- Clamps spring discs to a coupling flange with 17 kN, and locates them. If the joint slips at peak torque, it takes 5.0 kN sideways.
- Datum: the underside of the head, depths measured from there.
- 0 to 1.5 mm: washer, 6.6 mm bore, 11 mm outside.
- 1.5 to 8 mm: the disc stack. The washer presses on its ring; its sleeve begins at 1.7 mm, with a flared end, and has a bore of 6.1 H7 from 2.7 mm to 8 mm.
- 8 to 14.5 mm: flange, hole 6.1 H7. The sideways force acts at 8 mm.
- 14.5 to 22.5 mm: M6 lock nut, which must be filled to its full height.
- The head lies in an 11.8 mm hole of a flange that tilts 1°, and must stay free.
- Fitters reach it with a 5 mm hexagon bit, sometimes down a 6.1 mm hole.
- 24,000 a year.

A stock M6 screw would have a tenth of a millimetre of play or more in these holes, so the shank is made thicker than the thread: 6.095 mm, ground to h6. It is 12.5 mm long and reaches 4.5 mm into the flange, past the plane where the side force acts. There 5.0 kN gives 173 MPa in shear.

The preload puts 17,000 / 20.1 = 846 MPa on the thread. That is above the 830 MPa proof stress of class 10.9, so I choose 42CrMo4 hardened to 12.9. The thread starts at 13.5 mm, before the nut, and the screw ends at 23, so only the chamfered tip stands out.

The head is the standard 10 mm one, 6 high, with a socket for the 5 mm bit. The R0.25 under it just clears the washer. Cold heading and thread rolling suit 24,000 a year. Shank, neck and bearing face are ground in one plunge, which keeps them square.

CAD program (build123d, mm):

```python
"""Fitted screw. Underside of the head on z = 0, shank toward -z."""

from build123d import *

FIT_D = 6.1  # H7, for the screws' shanks; a 5 mm hexagon bit passes through
THREAD_D, PITCH = 6, 1
SCREW_L, THREAD_L, TIP = 23, 9.5, 0.5
SHANK_D, SHANK_L = FIT_D - 0.005, 12.5  # ground h6, a push fit in sleeve and flange
BLANK_D, STEP_L = THREAD_D - 0.65 * PITCH, 0.5  # run-out between shank and rolled thread
HEAD_D, HEAD_H, HEAD_R, HEAD_EDGE, NECK_R = 10, 6, 0.6, 0.2, 0.25
SOCKET_AF, SOCKET_DEPTH = 5.08, 3.3  # for a 5 mm key
LOW = (Align.MIN, Align.MIN)


def corners(sketch, d):
    """The corners of a half section that lie on the diameter d, lowest first."""
    return sketch.vertices().filter_by(lambda v: abs(v.X - d / 2) < 1e-6).sort_by(Axis.Y)


with BuildPart() as screw:
    with BuildSketch(Plane.XZ) as section:
        Rectangle(HEAD_D / 2, HEAD_H, align=LOW)
        Polygon((0, 0), (0, -SCREW_L), (BLANK_D / 2, -SCREW_L), (BLANK_D / 2, -SHANK_L - STEP_L), (SHANK_D / 2, -SHANK_L), (SHANK_D / 2, 0), align=None)
        with Locations((0, -SCREW_L)):
            Rectangle(THREAD_D / 2, THREAD_L, align=LOW)
        fillet(corners(section, HEAD_D)[-1], HEAD_R)
        fillet(corners(section, HEAD_D)[0], HEAD_EDGE)
        fillet(corners(section, SHANK_D)[-1], NECK_R)
        chamfer(corners(section, THREAD_D)[0], TIP)
    revolve(axis=Axis.Z)
    with BuildSketch(Plane.XY.offset(HEAD_H)):
        RegularPolygon(SOCKET_AF / 2, 6, major_radius=False)
    extrude(amount=-SOCKET_DEPTH, mode=Mode.SUBTRACT)

result = screw.part
```
